Under each suspension spring of a robot we want a foot that centres the spring on its steel arm and stops metal rubbing on metal. That is 600 a year.

Take the arm's upper face, at the spring's axis, as datum. The arm is 6 thick there and has a 28 hole. On the outboard side its upper face is flat only to 16 from the axis, then bends down at a radius of 16. The coil spring is 48 outside and 40 inside, with closed ends. It presses with 210 N at rest and up to 350 N.

A fixed vertical rod, 8 across, runs through the middle. As the arm swings by 7 degrees, the hole moves up to 5.6 sideways past the rod, and the two must never touch. A rubber ring comes up against the arm's underside, so nothing may stick out below it.

Acetal slides quietly on steel and keeps the spring from chafing through the arm's coating. The foot is round and needed in hundreds, so I turn it from rod.

A flange, 50 across and 3 thick, carries the 48 coil. On the ring under the wire, 350 N makes only about 0.6 MPa. Outboard, the flange overhangs the arm's flat by 9, and a quarter of the coil, some 84 N, presses there about 4 beyond the flat's edge. On a section 38 wide and 3 thick, 84 × 4 / (38 × 3² / 6) is about 6 MPa; acetal yields near 65, so the flange holds. Above it a collar of 39 centres the coil's 40 bore, with a chamfer to lead it on. Below, a spigot of 27.8 sits in the 28 hole. It is 4 long, so it ends 2 inside the 6 mm arm and the rubber ring meets steel.

The bore is 24.5. With the hole 5.6 off centre, 12.25 − 4 − 5.6 leaves about 2.6 to the rod. Above the arm the bore opens to 30, since the foot tilts with the arm.

The model, in build123d:

```python
"""Spring seat."""

from build123d import *

SEAT_HOLE = 28
SPRING_SEAT = [(27, -4), (SEAT_HOLE - 0.2, -3.5), (SEAT_HOLE - 0.2, 0), (50, 0), (50, 3), (39, 3), (39, 7), (37, 8)]
SEAT_BORE = [(24.5, -4), (24.5, 0), (30, 8)]


def outline(corners):
    """A polygon; a third number rounds that corner."""
    with BuildSketch() as sketch:
        Polygon(*[c[:2] for c in corners], align=None)
        for x, y, radius in (c for c in corners if len(c) > 2):
            fillet(sketch.vertices().sort_by_distance((x, y, 0))[0], radius)
    face = sketch.sketch.face()
    return face if face.normal_at().Z > 0 else -face


outside = SPRING_SEAT
bore = SEAT_BORE

inside = bore if isinstance(bore, list) else [(bore, outside[0][1]), (bore, outside[-1][1])]
with BuildPart() as part:
    with BuildSketch(Plane.XZ):
        add(outline([(d / 2, z) for d, z in [*outside, *reversed(inside)]]))
    revolve(axis=Axis.Z)

result = part.part
```
